- It turns on a robot's base and carries the shoulder. Datum: turning axis; heights from the base's underside; x forward, y left.
- Below, at 262 mm: a reducer flange, 480 mm across, eighteen M12 on 448 mm, with a 400 mm barrel entering 72 mm.
- Swing motor: upright at x −165, face at 416 mm, spigot 114.3 mm, four M12 on 200 mm.
- Between them, the reducer's gears rise to 379 mm. A fixed cable sleeve, 120 mm across, passes up through the middle; its seal is 140 mm across and 12 mm high.
- Also carried: two M8 zeroing cartridges, one at radius 264 mm, −45° and height 274 mm, one at radius 218 mm and 215° round the shoulder, y −67; the conduits' bracket, on four M8 round x −286, height 380 mm; a lead clamp M10 at x −100, y −118.
- Shoulder axis: x 350, height 675 mm. Reducer against y 0 from the right: barrel 330 mm, twenty-four M12 on 366 mm. Motor at y 88, same flange as above, coaxial within 0.05 mm.
- Counterbalance pin, 65 mm, at x −370, height 655 mm; 40 kN pulls at y −250, with free space to y −200.
- Link buffers, 40 mm across, at radius 228 mm and y −38, stand at 199° and 256° round the shoulder at its travel ends.
- Peak torques: swing 12.3, shoulder 13.5 kN m.
- Hosed down. 500 yearly.

Two drives at right angles, an oil room for each and a heavy side pull call for a hollow, stiff body. I cast it in ductile iron in sand, with cores for the rooms and 3 mm of stock on the seats.

- **Shoulder.** A bowl with a hollow neck surrounds the reducer. The motor's bore runs right through to the reducer's room, so both seats are bored in one clamping. That gives the coaxiality.
- **Pin.** Its boss is 104 mm across and 86 mm long. With 40 kN acting 50 mm outside, the edge pressure is 7.2 + 46.4 = 54 MPa.
- **Ring.** It is 490 mm across. The M12 threads pass through a 26 mm flange into pockets, so the taps run out freely.
- **Stop.** A cast block from 200° to 255° meets each buffer 1° past its travel.

The pin's seat is bored in the shoulder's clamping too, which keeps it parallel to the shoulder axis. The seats of the swing reducer, the sleeve's seal and the swing motor are bored in a second clamping, with the table turned for the motor's. The screw holes and oil ports are drilled in a jig.

CAD program (build123d, mm):

```python
"""Rotating column."""

import functools
import math
from collections import namedtuple
from build123d import *

SHOULDER_X, SHOULDER_Z = 350, 675
STOCK = 3  # machining allowance on castings


def pilot(d):
    """The seat of a bought unit's spigot, open enough for the scatter of both; the screws carry the load."""
    return d + (0.2 if d > 200 else 0.1)


def centring(d):
    """The H7 seat of a spigot that centres a sun gear in its planets: motor and reducer lie within 0.05 of one axis."""
    return d + (0.02 if d > 200 else 0)


TAP_DRILL = {3: 2.5, 4: 3.3, 5: 4.2, 6: 5, 8: 6.8, 10: 8.5, 12: 10.2, 16: 14, 20: 17.5, 24: 21}
PITCH = {3: 0.5, 4: 0.7, 5: 0.8, 6: 1, 8: 1.25, 10: 1.5, 12: 1.75, 16: 2, 20: 2.5, 24: 3}


def face_x(x, out=1, y=0, z=0):
    """A face across X that looks toward out; its own x runs along Y."""
    return Plane((x, y, z), x_dir=(0, 1, 0), z_dir=(out, 0, 0))


def face_y(y, out=1, x=0, z=0):
    """A face across Y that looks toward out; its own x runs along X."""
    return Plane((x, y, z), x_dir=(1, 0, 0), z_dir=(0, out, 0))


def face_z(z, out=1, x=0, y=0):
    """A face across Z that looks toward out; its own x runs along X."""
    return Plane((x, y, z), x_dir=(1, 0, 0), z_dir=(0, 0, out))


def back(plane, height=0):
    """The face at that height over the plane that looks the other way."""
    return Plane(plane.offset(height).origin, plane.x_dir, -plane.z_dir)


def polar(r, angle):
    return r * math.cos(math.radians(angle)), r * math.sin(math.radians(angle))


def circle_of(d, count, first=0):
    """The places on a bolt circle."""
    return tuple(polar(d / 2, first + 360 * k / count) for k in range(count))


def corners(x, y):
    return [(x, y), (-x, y), (-x, -y), (x, -y)]


def outline(points, plane=Plane.XY):
    """A face within points (x, y) or (x, y, corner radius)."""
    face = Face(Wire.make_polygon([p[:2] for p in points]))
    for x, y, radius in (p for p in points if len(p) > 2 and p[2]):
        face = face.fillet_2d(radius, [face.vertices().sort_by_distance((x, y, 0))[0]])
    return plane * (face if face.normal_at().Z > 0 else -face)


def turn(profile, plane=Plane.XY, mode=Mode.ADD):
    """Revolves (diameter, height) or (diameter, height, corner radius) about the plane's normal."""
    half = outline([(p[0] / 2, *p[1:]) for p in profile], Plane(plane.origin, plane.x_dir, -plane.y_dir))
    revolve(half, Axis(plane.origin, plane.z_dir), mode=mode)


def rod(d, start, end, plane=Plane.XY, mode=Mode.ADD):
    add(Solid.make_cylinder(d / 2, end - start, plane.offset(start)), mode=mode)


def prism(points, plane, height, mode=Mode.ADD):
    extrude(outline(points, plane), height, dir=plane.z_dir, mode=mode)


def tapered(levels, plane=Plane.XY):
    """A solid through (height, points), with straight flanks from one level to the next."""
    return Solid.make_loft([outline(points, plane.offset(height)).outer_wire() for height, points in levels], ruled=True)


def egg(x0, r0, x1, r1, plane=Plane.XY):
    """The wire round two circles that lie on the plane's x."""
    angle = math.degrees(math.acos((r0 - r1) / (x1 - x0)))
    (a, b), (c, d) = ([Vector(x) + Vector(polar(r, side * angle)) for side in (1, -1)] for x, r in (((x0, 0), r0), ((x1, 0), r1)))
    return plane * Wire([Edge.make_three_point_arc(a, (x0 - r0, 0), b), Edge.make_line(b, d), Edge.make_three_point_arc(d, (x1 + r1, 0), c), Edge.make_line(c, a)])


def oblong(w, h, r=0, x=0, y=0):
    return [(x + u, y + v, r) for u, v in corners(w / 2, h / 2)]


def even(rows, count):
    """Rows at even steps, on curves that pass through the given ones and never overshoot them."""
    steps = [math.hypot(b[0] - a[0], max(abs(v - u) for u, v in zip(a[1:5], b[1:5]))) for a, b in zip(rows, rows[1:])]
    rates = [[(v - u) / h for u, v in zip(a, b)] for a, b, h in zip(rows, rows[1:], steps)]
    slopes = [rates[0], *([2 * p * q / (p + q) if p * q > 0 else 0 for p, q in zip(a, b)] for a, b in zip(rates, rates[1:])), rates[-1]]
    out = []
    for i in range(count):
        s, k = i * sum(steps) / (count - 1), 0
        while k < len(steps) - 1 and s > steps[k]:
            s, k = s - steps[k], k + 1
        t, h = s / steps[k], steps[k]
        out.append([(1 + 2 * t) * (1 - t) ** 2 * a + t * (1 - t) ** 2 * h * p + t * t * (3 - 2 * t) * b + t * t * (t - 1) * h * q for a, b, p,
            q in zip(rows[k], rows[k + 1], slopes[k], slopes[k + 1])])
    return out


def drop(y, x, z, r, rear, front, foot):
    """An outline across Y: a circle about (x, z) with tangents down to a foot from rear to front."""
    def touch(u, side):
        return math.atan2(foot - z, u - x) + side * math.acos(r / math.hypot(u - x, foot - z))
    first = touch(front, 1)
    sweep = (touch(rear, -1) - first) % math.tau
    bow = [Vector(x + r * math.cos(first + sweep * k / 14), y, z + r * math.sin(first + sweep * k / 14)) for k in range(15)]
    a, b = Vector(front, y, foot), Vector(rear, y, foot)
    points = [*(a + (bow[0] - a) * (k / 3) for k in range(3)), *bow, *(bow[-1] + (b - bow[-1]) * t for t in (0.12, 0.28, 0.5, 0.75, 1))]
    return Wire([Edge.make_spline(points, parameters=list(range(len(points)))), Edge.make_line(b, a)])


Holes = namedtuple("Holes", "face spots d depth thread length pitch reamed", defaults=(0, 0, 0, False))


def tapped(face, spots, size, engaged, pitch=0):
    """Blind threads that a screw enters by engaged."""
    pitch = pitch or PITCH[size]
    length = math.ceil(engaged + 1.6 * pitch)
    return Holes(face, spots, TAP_DRILL[size] if pitch == PITCH.get(size) else size - pitch, length + math.ceil(1.6 * pitch), size, length, pitch)


def tapped_through(face, spots, size, depth, pitch=0):
    return tapped(face, spots, size, 0, pitch)._replace(depth=depth + 3 * (pitch or PITCH[size]), length=depth + 2 * (pitch or PITCH[size]))


def sink(*patterns):
    drills = []
    for holes in patterns:
        steps = [(holes.thread, 0), (holes.thread, -holes.length), (holes.d, -holes.length)] if holes.thread else [(holes.d, 0)]
        drill = Solid.revolve(outline([(0, 0), *((d / 2, z) for d, z in steps), (holes.d / 2, -holes.depth), (0, -holes.depth)], Plane.XZ), 360, Axis.Z)
        drills += seats(holes.face, holes.spots, piece=drill)
    if drills:
        add(drills, mode=Mode.SUBTRACT)


def seats(face, spots, height=0, piece=None):
    """The places at that height over spots of a face, or a piece in each of them."""
    places = [face.location * Pos(x, y, height) for x, y in spots]
    return [place * piece for place in places] if piece else places


Key = namedtuple("Key", "width high length shaft hub")
KEY_8 = Key(8, 7, 50, 4, 3.3)
Bearing = namedtuple("Bearing", "bore outer width")
SLEEVE_SEAL = Bearing(120, 140, 12)
PLUG, PLUG_PITCH, PLUG_L = 16, 1.5, 10  # DIN 906: it seals in its taper thread and lies flush


def oil_port(face, spots, wall):
    """Drilled through the wall, and tapped as deep as its plug needs."""
    port, needed = tapped_through(face, spots, PLUG, wall, PLUG_PITCH), PLUG_L + 4 * PLUG_PITCH
    return port if wall <= needed else port._replace(length=needed)


GAUGE_STUD = 10
GAUGE_REACH = 18


def gauge_hole(face):
    return tapped_through(face, [(0, 0)], 8, GAUGE_STUD)


def gauge_lug(face, root):
    """It reaches from root, along the face's x, to round the cartridge's hole."""
    end = math.copysign(12, -root)
    prism([(root, -12), (end, -12, 11), (end, 12, 11), (root, 12)], back(face), GAUGE_STUD)


CLAMP_STUD = 14
Plug = namedtuple("Plug", "post nut high reach")  # an angle plug on the motor's +x side
M40 = Plug(36, 46, 30, 62)
Stub = namedtuple("Stub", "d length key neck")
Motor = namedtuple("Motor", "frame flange spigot circle bolt body cap length shaft stator gap rated peak stub plug")
LARGE_MOTOR = Motor(180, 16, 114.3, 200, 12, 180, 130, 225, 45, 168, 112, 32, 95, Stub(30, 62, KEY_8, 38), M40)
MOTOR_SPIGOT = 4


def motor_spots(motor):
    return circle_of(motor.circle, 4, 45)


Reducer = namedtuple("Reducer", "carrier barrel flange front flange_at flange_t length discs bore case_spots case_bolt out_spots out_bolt dowel pin throw cranks sun oil_ways",
    defaults=(0, 0, ()))
A1_GEAR = Reducer(330, 400, 480, 12, 24, 26, 122, (41, 85), 124, circle_of(448, 18, 10), 12, circle_of(290, 24)[1:], 12, (145, 0), 4, 1.5, 120, 75, ((0, 100),))
A2_GEAR = Reducer(270, 330, 400, 8, 35, 30, 115, (38, 80), 0, circle_of(366, 24, 7.5), 12, circle_of(220, 24)[1:], 12, (110, 0), 4, 1.5, 85, 17, circle_of(32, 3, 60))
A1_MODULE, CENTRE_TEETH, A1_PINION_TEETH = 2.5, 112, 20
A1_Z = 212
SLEEVE_D = SLEEVE_SEAL.bore
A1_BUFFER_R = 264
A1_GAUGE_AT, A1_GAUGE_Z = polar(A1_BUFFER_R, -45), 274


def bore_out(face, steps, lead_in=1):
    """Machined seats (diameter, depth) in a face, each deeper and narrower than the last; the first has a lead-in."""
    first = steps[0][0]
    profile, depth = [(0, 0), (first + 2 * lead_in, 0)], lead_in
    for d, deeper in steps:
        profile += [(d, -depth), (d, -deeper)]
        depth = deeper
    turn([*profile, (0, -depth)], face, Mode.SUBTRACT)


RING_D, RING_TOP, DECK_TOP, DECK_ROOF, RING_ROOM = 490, 388, 412, 386, 406
RING_FOOT = A1_Z + A1_GEAR.flange_at + A1_GEAR.flange_t
RING_FLANGE, POCKET = 26, (36, 34, 214)  # the bolts' pockets: wide, high, radius of their floor
A1_MOTOR_X, A1_MOTOR_Z = -A1_MODULE * (CENTRE_TEETH + A1_PINION_TEETH) / 2, 416
A2_MOTOR_Y, BOWL_FLOOR, BOWL_BACK = 88, 68, 4
BOWL_WALL, BOWL_FOOT = 18, 376
BOWL = [(BOWL_BACK, 350, 675, 216, -110, 236), (45, 350, 675, 214, -108, 232), (90, 349, 674, 204, -106, 219), (130, 340, 668, 182, -104, 199),
    (160, 292, 636, 142, -102, 176), (190, 195, 565, 100, -98, 144), (215, 92, 492, 60, -82, 102), (234, 10, 428, 26, -38, 48)]
NECK = [(22, 350, 675, 196, -85, 198), (80, 349, 674, 186, -83, 184), (116, 340, 668, 162, -80, 163), (146, 292, 636, 123, -78, 140), (176, 195, 565, 82, -74, 108),
    (200, 92, 492, 43, -58, 66)]  # its hollow
MOUTH_R, MOUTH_TAIL, MOUTH_TAIL_R, MOUTH_TILT, MOUTH_BLEND = 134, 150, 84, 28, 8
PIVOT_X = -370
PIVOT_Z = 655
BRACKET_Y = (-196, -144)
PIVOT_SEAT, PIVOT_BOSS_D, PIVOT_BOSS_L = 65, 104, 86
BRACKET = [(40, 395), (-120, 505, 150), (PIVOT_X + 15, PIVOT_Z + 92, 52), (PIVOT_X - 90, PIVOT_Z - 2, 52), (-255, 400, 120), (-130, 345), (-40, 345)]
STOP_R, STOP_ANGLES, STOP_OUT = (206, 250), (200, 255), 56
SHOULDER = face_y(0, 1, SHOULDER_X, SHOULDER_Z)
A1_PAD, A2_PAD, A2_SEAT = face_z(A1_MOTOR_Z, 1, A1_MOTOR_X), SHOULDER.offset(A2_MOTOR_Y), back(SHOULDER)
PIVOT = face_y(BRACKET_Y[0] - 4, -1, PIVOT_X, PIVOT_Z)
LEAD_HOLE, LEAD_HOLE_D = face_y(0, 1, 170, 580), 44  # for the shoulder motor's leads
LEAD_CLAMP_SEAT = face_z(DECK_TOP, 1, -100, -118)
SHELF, SHELF_SIZE, SHELF_SPOTS = face_z(380, 1, -286), (56, 90, 26), corners(14, 30)  # carries the conduits' bracket
DECK_PORTS, BOWL_PORTS = [(30, -130), (120, -85)], [(0, 113), (0, -113)]
RING_BORES, BOWL_BORES, MOTOR_BORES = [(pilot(A1_GEAR.barrel), 22)], [(centring(A2_GEAR.barrel), 26)], [(centring(LARGE_MOTOR.spigot), MOTOR_SPIGOT + 2)]
A2_MOTOR_BORES = [(MOTOR_BORES[0][0], A2_MOTOR_Y - BOWL_FLOOR)]  # right through, so that it is bored in one clamping with the reducer's seat
DECK_UNDERSIDE = face_z(DECK_ROOF, -1)
DECK_BORES = [(SLEEVE_SEAL.outer, SLEEVE_SEAL.width), (SLEEVE_D + 4, A1_MOTOR_Z - DECK_ROOF)]
A1_GAUGE = Plane((*A1_GAUGE_AT, A1_GAUGE_Z), (*A1_GAUGE_AT, 0), (0, 0, 1))
HUB_D, A2_GAUGE_Y, A2_GAUGE_ANGLE = 400, -67, 215


def on_rim(r, angle, x=0, z=0):
    """A face beside the link arm's hub that looks away from A2."""
    u, w = polar(1, angle)
    return Plane((x + r * u, A2_GAUGE_Y, z + r * w), (0, 1, 0), (u, 0, w))


A2_GAUGE = on_rim(HUB_D / 2 + GAUGE_REACH, A2_GAUGE_ANGLE, SHOULDER_X, SHOULDER_Z)
COLUMN_HOLES = [
    tapped_through(face_z(RING_FOOT, -1), A1_GEAR.case_spots, 12, RING_FLANGE),
    tapped(A1_PAD, motor_spots(LARGE_MOTOR), 12, 19),
    tapped(A2_SEAT, A2_GEAR.case_spots, 12, 20),
    tapped_through(A2_PAD, motor_spots(LARGE_MOTOR), 12, A2_MOTOR_Y - BOWL_FLOOR),
    oil_port(face_z(DECK_TOP), DECK_PORTS, DECK_TOP - DECK_ROOF),
    oil_port(A2_PAD.offset(-4), BOWL_PORTS, A2_MOTOR_Y - 4 - BOWL_FLOOR),
    gauge_hole(A1_GAUGE),
    gauge_hole(A2_GAUGE),
    tapped(LEAD_CLAMP_SEAT, [(0, 0)], 10, CLAMP_STUD),
    tapped(SHELF, SHELF_SPOTS, 8, 15),
]


def mouth(grown):
    """The opening round the shoulder motor."""
    x, z = polar(-1, MOUTH_TILT)
    return Solid.make_loft([egg(0, MOUTH_R + grown + flare, MOUTH_TAIL, MOUTH_TAIL_R + grown + flare, Plane(SHOULDER.offset(y).origin, (x, 0, z), (0, 1, 0))) for y,
        flare in ((A2_MOTOR_Y - 4 - grown, 0), (260, 12))])


@functools.cache
def column_body():
    with BuildPart() as body:
        add(Solid.make_loft([drop(*row, BOWL_FOOT) for row in even(BOWL, 12)]))
        add(mouth(0), mode=Mode.SUBTRACT)
        fillet([edge for edge in body.edges(Select.NEW) if edge.center().Y > A2_MOTOR_Y], MOUTH_BLEND)
        prism([(-270, -20), (82, -20), (82, 80, 60), (-60, 80), (-70, 104, 10), (-270, 104)], face_z(RING_TOP - 30), 500, Mode.SUBTRACT)  # the bay of the A1 motor and the harness
        turn([(0, RING_FOOT), (RING_D, RING_FOOT), (RING_D, RING_TOP, 12), (360, DECK_TOP, 60), (0, DECK_TOP)])
        add(tapered([(RING_TOP - 40, oblong(130, 120, 16)), (RING_TOP, oblong(186, 186, 18)), (A1_MOTOR_Z, oblong(184, 184, 17))], face_z(0, 1, A1_MOTOR_X)))
        rod(SLEEVE_SEAL.outer + 6, DECK_TOP, A1_MOTOR_Z)
        prism(oblong(184, 184, 17), A2_PAD.offset(-4), 4)
        rod(A2_GEAR.flange + 4, 0, BOWL_BACK, SHOULDER)
        stop = [polar(r, a) for r, a in ((STOP_R[0], STOP_ANGLES[0]), (STOP_R[1], STOP_ANGLES[0]))]
        revolve(Face(Wire.make_polygon([(SHOULDER_X + x, y, SHOULDER_Z + z) for (x, z),
            y in zip(stop + stop[::-1], (-STOP_OUT, -STOP_OUT, BOWL_BACK + 4, BOWL_BACK + 4))])), Axis(SHOULDER.origin, (0, -1, 0)), STOP_ANGLES[1] - STOP_ANGLES[0])
        prism(BRACKET, face_y(BRACKET_Y[1], -1), BRACKET_Y[1] - BRACKET_Y[0])
        rod(PIVOT_BOSS_D, -PIVOT_BOSS_L, 0, PIVOT)
        gauge_lug(A1_GAUGE, -26)
        gauge_lug(A2_GAUGE, 16)
        prism(oblong(SHELF_SIZE[0] + 40, SHELF_SIZE[1], 8, 20), back(SHELF), SHELF_SIZE[2])
    return body.part


@functools.cache
def column_room():
    wall = BOWL_WALL
    with BuildPart() as neck:
        add(Solid.make_loft([drop(*row, BOWL_FOOT) for row in even(NECK, 8)]))
        add(mouth(wall), mode=Mode.SUBTRACT)
        rod(A2_GEAR.flange, 0, 300, SHOULDER, Mode.SUBTRACT)
        rod(2 * RING_D, 0, DECK_TOP + 6, mode=Mode.SUBTRACT)
    with BuildPart() as room:
        add(neck.part.solids().sort_by(SortBy.VOLUME)[-1])
        lead, floor = A1_GEAR.barrel - 2 * STOCK, RING_FOOT + RING_BORES[0][1]
        turn([(0, RING_FOOT - 30), (lead, RING_FOOT - 30), (lead, floor - 6), (RING_ROOM, floor - 1), (RING_ROOM, DECK_ROOF, 5), (SLEEVE_D - 2, DECK_ROOF),
            (SLEEVE_D - 2, A1_MOTOR_Z + 8), (0, A1_MOTOR_Z + 8)])
        rod(70, DECK_ROOF - 10, A1_MOTOR_Z + 8, face_z(0, 1, A1_MOTOR_X))
        lead, floor = A2_GEAR.barrel - 2 * STOCK, BOWL_BORES[0][1]
        cored = round(LARGE_MOTOR.spigot) - 2 * STOCK
        turn([(0, -30), (lead, -30), (lead, floor - 6), (A2_GEAR.barrel + 6, floor - 1), (A2_GEAR.barrel + 6, BOWL_FLOOR, 6), (cored, BOWL_FLOOR), (cored, A2_MOTOR_Y + 8),
            (0, A2_MOTOR_Y + 8)], SHOULDER)
        rod(PIVOT_SEAT - 2 * STOCK, -PIVOT_BOSS_L - 8, 8, PIVOT)
        rod(LEAD_HOLE_D, 30, A2_MOTOR_Y + 8, LEAD_HOLE)
        with PolarLocations(0, len(A1_GEAR.case_spots), 10):
            add(Solid.extrude(outline(oblong(*POCKET[:2], 4, 0, RING_FOOT + RING_FLANGE + POCKET[1] / 2), face_x(POCKET[2])), (RING_D / 2 + 6 - POCKET[2], 0, 0)))
    return room.part


with BuildPart() as column:
    add(column_body())
    add(column_room(), mode=Mode.SUBTRACT)
    bore_out(face_z(RING_FOOT, -1), RING_BORES)
    bore_out(DECK_UNDERSIDE, DECK_BORES, 0.5)
    bore_out(A2_SEAT, BOWL_BORES)
    bore_out(A1_PAD, MOTOR_BORES)
    bore_out(A2_PAD, A2_MOTOR_BORES)
    bore_out(PIVOT, [(PIVOT_SEAT, PIVOT_BOSS_L)])
    sink(*COLUMN_HOLES)

result = column.part
```
